- Forms the four sides of a wall-hung inverter's sealed case.
- Datum: x from the middle, heights from the covers' lower edge, depths from their face (mm).
- Front frame and back plate, 413 x 649, corners R18, centred at height 329, fit inside, flush at depths 5.6 and 163.
- Cover skirts, 419 x 655 inside, slide over its front.
- Bottom, (x,depth): M32 glands (-163,58), (-108,58); at depth 45, M20 glands x -62, -22, 18 and M25 glands x 58.5, 108.5, 158.5; M12 solar sockets x -57, -22, 13, depths 100, 128; M12 vent (62,128); M6 earth bolt (170,130); 18 x 11 plug (126,100), M3 screws 12.5 either side.
- Both sides, depth 114: M6 handle posts, heights 324, 424; 165 N a side.
- Left, depth 42: 22 mm button, height 319; M16 switch, 233.5, its 4 mm key 8 higher.
- IP65, light, 60,000 yearly. Dies stop at 1 m.

Three of the four sides carry fittings, and all of them must stay tight. I make them as one band, so there is a single seam to weld instead of four.

The band's length is 2 × (415 + 651) less what the corners save, about 2.1 m. No die of ours takes that. The strip is therefore punched flat on the turret, rolled at the corners and butt welded underneath.

It is 5052 aluminium, 2 mm thick: 2.1 × 0.157 × 0.002 m³ weighs 1.8 kg, where steel would weigh 5.2.

Outside it measures 417 x 653 with corners R20, which leaves 1 mm to the skirts all round. Inside, it matches the two plates. It is 157.4 deep, so both plates end flush with its rims.

The holes for glands, sockets, vent, handle posts and switches are 0.3 over their threads, so the fittings' seals keep a full face to bear on. A 4.3 mm notch in the top of the switch's hole takes its key, which stops the switch turning with its knob.

The part in CadQuery (millimetres):

```python
"""Case wall. One band with rolled corners, butt welded underneath; y runs up from the case's middle, height 329, and z forward from its back, depth 163."""

import cadquery as cq


class Zone:
    """A rectangle seen from the front: x from the middle, heights from the wiring cover's lower edge."""

    def __init__(self, left, right, low, high):
        self.left, self.right, self.low, self.high = left, right, low, high

    @property
    def size(self):
        return self.right - self.left, self.high - self.low

    @property
    def middle(self):
        return (self.left + self.right) / 2, (self.low + self.high) / 2

    def grown(self, by):
        return Zone(self.left - by, self.right + by, self.low - by, self.high + by)


def grid(xs, heights):
    return [(x, h) for h in heights for x in xs]


def row(middle, pitch, count):
    return [middle + pitch * (k - (count - 1) / 2) for k in range(count)]


def pair(half):
    return -half, half


WIDTH = 422
HEIGHT = 658
CLEAR = {3: 3.4, 4: 4.5, 5: 5.5, 6: 6.6, 8: 9, 10: 11}
NUT_NOSE = 1.9  # the flange's nuts stand so far out of it, and the covers' dimples seat on them
COVER_T = 1.5
FACE = Zone(*pair(WIDTH / 2), 0, HEIGHT)
DIMPLE_DEEP = 2.2
CASE_T, CASE_R, SKIRT_PLAY = 2, 20, 1
CASE = FACE.grown(-COVER_T - SKIRT_PLAY)
FLANGE_Y, BACK_Y = COVER_T + DIMPLE_DEEP + NUT_NOSE, 163
HANDLE_Y, HANDLE_H, HANDLE_SPAN = 114, 374, 100
SWITCH_Y, BUTTON_H, SWITCH_H = 42, 319, 233.5
BUTTON_HOLE = 22.3
SWITCH_BUSH_D = 16
SWITCH_NIB = (4, 1.8)  # keys the bush in the wall

# thread, spots
GLANDS = {
    "Battery gland": (32, ((-163, 58), (-108, 58))),
    "Signal gland": (20, grid(row(-22, 40, 3), [45])),
    "AC gland": (25, grid(row(108.5, 50, 3), [45])),
}
HOLE_OVER = 0.3
PV_X, PV_MALE_Y, PV_FEMALE_Y = row(-22, 35, 3), 100, 128
PV_THREAD = (12, 14)
VENT_SPOT = (62, 128)
VENT_D = 12
EARTH_SPOT = (170, 130)
LOGGER_SPOT = (126, 100)
LOGGER_R = 3
DSUB_BODY = (18, 11, 10)
DSUB_SCREW_X = 12.5
BOARD_HOLE = {3: 3.2, 4: 4.3}


def plus(size, more):
    return tuple(side + more for side in size)


def bottom_holes():
    """((x, depth), diameter) of each round hole in the bottom wall."""
    holes = [(spot, thread + HOLE_OVER) for thread, spots in GLANDS.values() for spot in spots]
    holes += [(spot, PV_THREAD[0] + HOLE_OVER) for spot in grid(PV_X, (PV_MALE_Y, PV_FEMALE_Y))]
    holes += [(VENT_SPOT, VENT_D + HOLE_OVER), (EARTH_SPOT, CLEAR[6])]
    return holes + [((LOGGER_SPOT[0] + dx, LOGGER_SPOT[1]), BOARD_HOLE[3]) for dx in pair(DSUB_SCREW_X)]


def side_holes():
    """(hand, depth, height, diameter) of each hole in the side walls."""
    holes = [(hand, HANDLE_Y, h, 6 + HOLE_OVER) for hand in pair(1) for h in row(HANDLE_H, HANDLE_SPAN, 2)]
    holes += [(-1, SWITCH_Y, SWITCH_H + up, d + HOLE_OVER) for up, d in ((0, SWITCH_BUSH_D), (SWITCH_BUSH_D / 2, SWITCH_NIB[0]))]
    return holes + [(-1, SWITCH_Y, BUTTON_H, BUTTON_HOLE)]


deep, middle_h = BACK_Y - FLANGE_Y, CASE.middle[1]
wall = (
    cq.Workplane("XY")
    .box(*CASE.size, deep, centered=(True, True, False))
    .edges("|Z").fillet(CASE_R)
    .faces("|Z").shell(-CASE_T)
)

bottom = cq.Workplane("XZ", origin=(0, CASE.low - middle_h, 0))
for (x, y), d in bottom_holes():
    wall = wall.cut(bottom.moveTo(x, BACK_Y - y).circle(d / 2).extrude(-CASE_T))
logger = cq.Sketch().rect(*plus(DSUB_BODY[:2], HOLE_OVER)).vertices().fillet(LOGGER_R)
wall = wall.cut(
    bottom.center(LOGGER_SPOT[0], BACK_Y - LOGGER_SPOT[1]).placeSketch(logger).extrude(-CASE_T)
)

for hand, y, h, d in side_holes():
    side = cq.Workplane("YZ", origin=(hand * CASE.right, h - middle_h, BACK_Y - y))
    wall = wall.cut(side.circle(d / 2).extrude(1.5 * CASE_T, both=True))

result = wall
```
